At each fingertip of an air-driven glove, the last bellows ends in a closed neck, 6 mm across and 3.9 long, of flexible PVC. The neck passes through a steel eye 0.8 mm thick with an 8.4 mm hole, and the bellows' shoulder rests on the eye's near face. When the air line sucks to open the hand, the bellows pulls back from the eye with 9 N. Your part goes on from the far side and anchors the neck to the eye. It needn't seal anything. The assembler should be able to push it in with a thumb. Its outer end is exposed above the fingertip and mustn't catch on clothes; keep it within 8 mm of the eye. We use 100,000 a year.

The neck is PVC, so a plug moulded in PVC can be solvent-cemented over it. The socket is 4 mm deep for the 3.9 mm neck and tapers from 6.0 mm at the mouth to 5.7 at the floor, so the neck starts easily and ends tight. In a blind socket the wet cement shuts in the air ahead of the closed neck, which is then squeezed to under a tenth of its volume and pushes the neck back or blows channels through the cement. So a 1 mm hole along the plug's axis lets the air out through the 1.2 mm floor. Less the neck's rounded end, the socket gives about 50 mm² of cemented surface, or 0.18 MPa at 9 N.

The plug's own neck is 8.5 mm across, 0.1 mm over the hole, and as long as the eye is thick. It holds by its press fit while the cement cures, and a lead-in of 0.3 mm starts it. Behind it the head is 9.4 mm across and bears on the far face of the eye, half a millimetre all round, so the pull ends in steel and not in the press fit.

The head stands out 4.4 mm. Its outer edge is rounded to 2.4 mm so that it doesn't catch.

The model, in CadQuery:

```python
"""Tip plug. Its socket opens toward +x from its floor at x = 0."""

import math

import cadquery as cq

STRIP = 0.8
WIDE_EYE_HOLE = 8.4
NECK_D = 6
NECK_LEN = 6.6
TUBE_D, TUBE_PLAY, TUBE_LEAD = 8, 0.1, 0.25  # for the glove's air tubes, which take open necks of NECK_LEN; the plug shares the mouth of their socket
NECK_SOCKET, NECK_TIGHT, TUBE_WAIST = NECK_LEN - STRIP - TUBE_PLAY, 0.3, 5.6
CAP_D, CAP_LEN, CAP_CORED, CAP_R, CAP_NECK = 9.4, 5.2, 4, 2.4, WIDE_EYE_HOLE + 0.1  # the tip plug is pressed into the last eye and cemented over the blind neck; it holds no air
CAP_VENT = 1  # lets out the air ahead of the blind neck
LEAD_IN = 0.3


def neck_socket(end):
    """Half the section of an air tube's bore, from its waist at x = 0 out through the socket and its lead-in. The plug uses only the last two points."""
    return (0, TUBE_WAIST / 2), (end - NECK_SOCKET, (NECK_D - NECK_TIGHT) / 2), (end - TUBE_LEAD, NECK_D / 2), (end, NECK_D / 2 + TUBE_LEAD)


def cap_bore():
    return (0, (NECK_D - NECK_TIGHT) / 2), *neck_socket(CAP_CORED)[2:]


r, seat, crown = CAP_D / 2, CAP_CORED - STRIP, CAP_CORED - CAP_LEN
bulge = CAP_R * (1 - math.sqrt(0.5))
plug = (
    cq.Workplane("XY")
    .polyline([
        (0, CAP_VENT / 2),
        *cap_bore(),
        (CAP_CORED, TUBE_D / 2),
        (CAP_CORED - LEAD_IN, CAP_NECK / 2),
        (seat, CAP_NECK / 2),
        (seat, r),
        (crown + CAP_R, r),
    ])
    .threePointArc((crown + bulge, r - bulge), (crown, r - CAP_R))
    .lineTo(crown, CAP_VENT / 2)
    .close()
    .revolve(360, (0, 0, 0), (1, 0, 0))
)

result = plug
```
